- Shows the hour on a large dial, in gold, and must be told from the minute hand at a glance.
- Datum: end of the movement's hour pipe, z = 0, plus toward the viewer. The pipe is acetal, 4.99 to 5.02 mm across, and turns in a bush that ends at z = −2.5. Nothing but this pipe holds or turns the hand.
- The minute hand passes at z = 3. Gears turn below z = −5.3.
- Hour markers lie on a 147.5 mm radius; the numerals begin at 164.5 mm. The tip should reach the markers and stop short of the numerals.
- The movement is small, so the hand must be light. The push that fits it should stay under 100 N.
- Dry room, behind glass. 5,000 a year.

Lightness and a firm grip on a plain pipe settle this hand. I stamp it from 0.5 mm aluminium 5052-H32 and paint it gold, keeping the hole clear.

The tip reaches 152 mm, over the markers and 12.5 mm short of the numerals. A 12 mm round spade at 115.5 mm marks it as the hour hand. A 15 mm disc on the tail balances part of the blade.

A hole in 0.5 mm sheet would grip too little, so the die draws a collar 1.2 mm deep behind the blade. That makes a seat 1.7 mm long. The bore is 4.96 mm, +0.01 or −0.025 mm, which is 0.02 to 0.085 mm tight on the pipe, and the acetal gives under it.

With the blade flush with the pipe's end, the collar stops 0.8 mm short of the fixed bush, and the minute hand passes 3 mm in front. The seat is still short, so grip and pushing force need a test.

CAD program (CadQuery, mm):

```python
"""Hour hand. Its drawn collar is pushed on the hour pipe until the blade is flush with the pipe's end.

Here z = 0 is the blade's back, 0.5 mm behind the pipe's end; plus is toward the viewer.
"""

import cadquery as cq

PIPE_D = 5
HAND_T, HAND_HUB_D, TAIL_W, TAIL_D, TIP_R = 0.5, 16.5, 4.6, 15, 0.9
HOUR_L, HOUR_TAIL, SPADE_X, SPADE_D = 152, 25, 115.5, 12
HOUR_BLADE = [(5, 2.2), (45, 5.7), (75, 3.6), (95, 1.8), (112, 1.7), (115, 3), (118, 5.4), (127, 2.7), (137, 1.5)]
HOUR_HOLE = PIPE_D - 0.04
COLLAR_H = 1.2


def hand_plate(length, tail, blade, spade=False):
    outline = (
        cq.Workplane("XY")
        .moveTo(-tail, 0)
        .lineTo(-tail, TAIL_W / 2)
        .lineTo(0, TAIL_W / 2)
        .lineTo(*blade[0])
    )
    for k in range(0, len(blade) - 1, 2):
        outline = outline.threePointArc(blade[k + 1], blade[k + 2])
    plate = (
        outline.lineTo(length - TIP_R, TIP_R)
        .radiusArc((length, 0), TIP_R)
        .mirrorX()
        .extrude(HAND_T)
        .moveTo(0, 0)
        .circle(HAND_HUB_D / 2)
        .extrude(HAND_T)
        .moveTo(-tail, 0)
        .circle(TAIL_D / 2)
        .extrude(HAND_T)
    )
    if spade:
        plate = plate.moveTo(SPADE_X, 0).circle(SPADE_D / 2).extrude(HAND_T)
    return plate


hand = (
    hand_plate(HOUR_L, HOUR_TAIL, HOUR_BLADE, spade=True)
    .moveTo(0, 0)
    .circle((HOUR_HOLE + HAND_T) / 2)
    .extrude(-COLLAR_H)
    .faces(">Z")
    .workplane(origin=(0, 0, 0))
    .hole(HOUR_HOLE)
)

result = hand
```
